This piece closes the rear of a small quadcopter's battery bay, holds up the rear ends of two sloping guards and parks the battery's balance plug. The datum is midway between the guards' two upright M2 screws, on the main plate's top face.

- Screws: 18.7 mm to each side. The guards' undersides are 11.3 mm up there and fall 30 degrees outward, with screw slots 4.2 mm long and 2.2 mm wide.
- The main plate has 2.2 mm holes 15.4 mm to each side.
- Battery: 23 mm wide, but narrowing from 22.4 to 20.5 mm over its last 5.5 mm, its underside 1.5 mm up, its rear end 6 mm forward of the datum. It pushes aft with 5.3 N and must not swing sideways.
- Balance plug: 12.3 mm wide, 7.5 mm long, 4 mm high, with wires leaving aft. It goes in and out by hand and must not shake loose.
- 400 a year, used dry.

One printed piece can do all three jobs, and PA12 is springy enough for a snap, so I print it from powder without tooling.

Two posts, 6 mm wide along the craft, rise to the guards. Each has a peg for the main plate and a key for the guard's slot, so nothing turns under the screwdriver. A wall 2 mm thick and 8 mm high joins them, 1.5 mm behind the pack. Taken as a beam over the 28.6 mm between the posts, it sees 5.3 x 28.6 / 4 / 5.3 mm³ = 7 MPa. Two short guides, 24 mm apart, keep the pack's end in line to within 1.2 mm a side: they reach 3 mm along it, where it is at most 21.5 mm wide.

Behind the wall the plug slides between a floor and a roof. Two fingers, tapering from 2.4 to 0.9 mm, spring in behind it with barbs that overlap it by 0.35 mm a side. The taper spreads the bending along the finger. The snap force is still to be tested.

The model, in FreeCAD:

```python
"""Tail block. Both tail posts, and between them the wall that stops the battery and carries the balance plug. Its origin is on the deck, between its screws."""

from math import cos, radians, tan
import FreeCAD as App
import Part
from FreeCAD import Vector

M2_CLEAR = 2.2
PEG_D, PEG_LENGTH, LEAD_IN = 1.8, 1.1, 0.3  # pegs that clock the fittings in M2 clearance holes
DECK = 34.5
TAIL_PEG = 3.3
RIDGE = DECK + 25
SLOPE = 30
GUARD_T = 2.5
TAIL_SCREW = (18.7, 50.5)
SCREW_SLOT = 4.2
KEY_H, KEY_PLAY = 1, 0.15  # keys in the guards' screw slots
XH_W = 12.3
XH_L = 7.5
XH_H = 4
BATTERY_W = 23
STOP_Y, STOP_T, STOP_H, STOP_GUIDE, TAIL_POST_W = 46, 2, 8, 4.5, 6  # the wall behind the pack
DOCK_FLOOR, DOCK_PLAY, FINGER_ROOT, FINGER_TIP, FINGER_BARB = 1.4, 0.2, 2.4, 0.9, 0.35  # holds the balance plug: reckoned at 12 N in, 20 N out, still to be tested


def guard_top(x):
    return RIDGE - x * tan(radians(SLOPE))


def guard_under(x):
    return guard_top(x) - GUARD_T / cos(radians(SLOPE))


def prism(points, direction):
    """A straight piece from the corners of its profile."""
    return Part.Face(Part.makePolygon(points + points[:1])).extrude(direction)


def peg():
    r = PEG_D / 2
    tip = Part.makeCone(r - LEAD_IN, r, LEAD_IN, Vector(0, 0, -PEG_LENGTH))
    shank = Part.makeCylinder(r, PEG_LENGTH - LEAD_IN, Vector(0, 0, LEAD_IN - PEG_LENGTH))
    return tip.fuse(shank)


def slot_key():
    """Fills the corner of a guard's slot that the upright screw leaves free. Its origin is on the screw. It is drawn hanging down from the right guard's top face; key_place turns it over, to stand up into the slot from the underside."""
    r = M2_CLEAR / 2 - KEY_PLAY
    end = GUARD_T / 2 * tan(radians(SLOPE)) + (SCREW_SLOT - M2_CLEAR) / 2
    a, b = Vector(LEAD_IN, -r, 0), Vector(end, -r, 0)
    c, d = Vector(end, r, 0), Vector(LEAD_IN, r, 0)
    profile = Part.Wire([
        Part.LineSegment(a, b).toShape(),
        Part.Arc(b, Vector(end + r, 0, 0), c).toShape(),
        Part.LineSegment(c, d).toShape(),
        Part.LineSegment(d, a).toShape(),
    ])
    key = Part.Face(profile).extrude(Vector(0, 0, -KEY_H))
    return key.rotated(Vector(0, 0, 0), Vector(0, 1, 0), SLOPE)


def key_place(side, x, along=0):
    """Where a block's key stands under a guard, for the screw that is x from the middle; measured from the deck."""
    return App.Placement(Vector(along, 0, guard_under(x) - DECK), facing(side) * App.Rotation(Vector(0, 1, 0), 180))


def facing(side):
    return App.Rotation(Vector(0, 0, 1), 90 - 90 * side)


x, y = TAIL_SCREW
inner, outer, wall = x - TAIL_PEG - 1.1, x + 3, STOP_Y - y
back, finger = wall + STOP_T, XH_W / 2 + DOCK_PLAY
catch, barb = back + XH_L + 0.1, XH_W / 2 - FINGER_BARB

front = -TAIL_POST_W / 2
post = prism([
    Vector(inner, front, 0),
    Vector(outer, front, 0),
    Vector(outer, front, guard_under(outer) - DECK),
    Vector(inner, front, guard_under(inner) - DECK),
], Vector(0, TAIL_POST_W, 0))
upright = [e for e in post.Edges if e.BoundBox.XLength < 0.01 and e.BoundBox.YLength < 0.01]
post = post.makeFillet(2, upright)

guide = BATTERY_W / 2 + 0.5
stop = prism([Vector(px, py, 0) for px, py in [
    (0, wall), (guide, wall), (guide, wall - STOP_GUIDE), (guide + 1.4, wall - STOP_GUIDE), (guide + 1.4, wall), (x - 2, back), (x - 2, 0),
    (inner - 1, 0), (inner - 2, back), (0, back),
]], Vector(0, 0, STOP_H))

# The balance plug lies between a floor and a roof; two fingers spring in behind it
floor = Part.makeBox(finger - 0.8, 4.5, DOCK_FLOOR, Vector(0, back, 0))
roof = Part.makeBox(finger - 0.8, 4.5, 1.2, Vector(0, back, DOCK_FLOOR + XH_H + DOCK_PLAY))
spring = prism([Vector(px, py, DOCK_FLOOR) for px, py in [
    (finger, back), (finger + FINGER_ROOT, back), (finger + FINGER_TIP, catch + 1.8), (finger, catch + 1.8), (barb, catch + 0.6), (barb, catch + 0.3),
    (finger, catch - 0.3),
]], Vector(0, 0, XH_H))

key = slot_key().transformed(key_place(1, x, x).toMatrix())
block = post.multiFuse([stop, floor, roof, spring, key]).removeSplitter()
block = block.cut(Part.makeCylinder(M2_CLEAR / 2, RIDGE - DECK, Vector(x, 0, -1)))
block = block.fuse(peg().translated(Vector(x - TAIL_PEG, 0, 0)))
block = block.fuse(block.mirror(Vector(0, 0, 0), Vector(1, 0, 0))).removeSplitter()

result = block
Part.show(result)
```
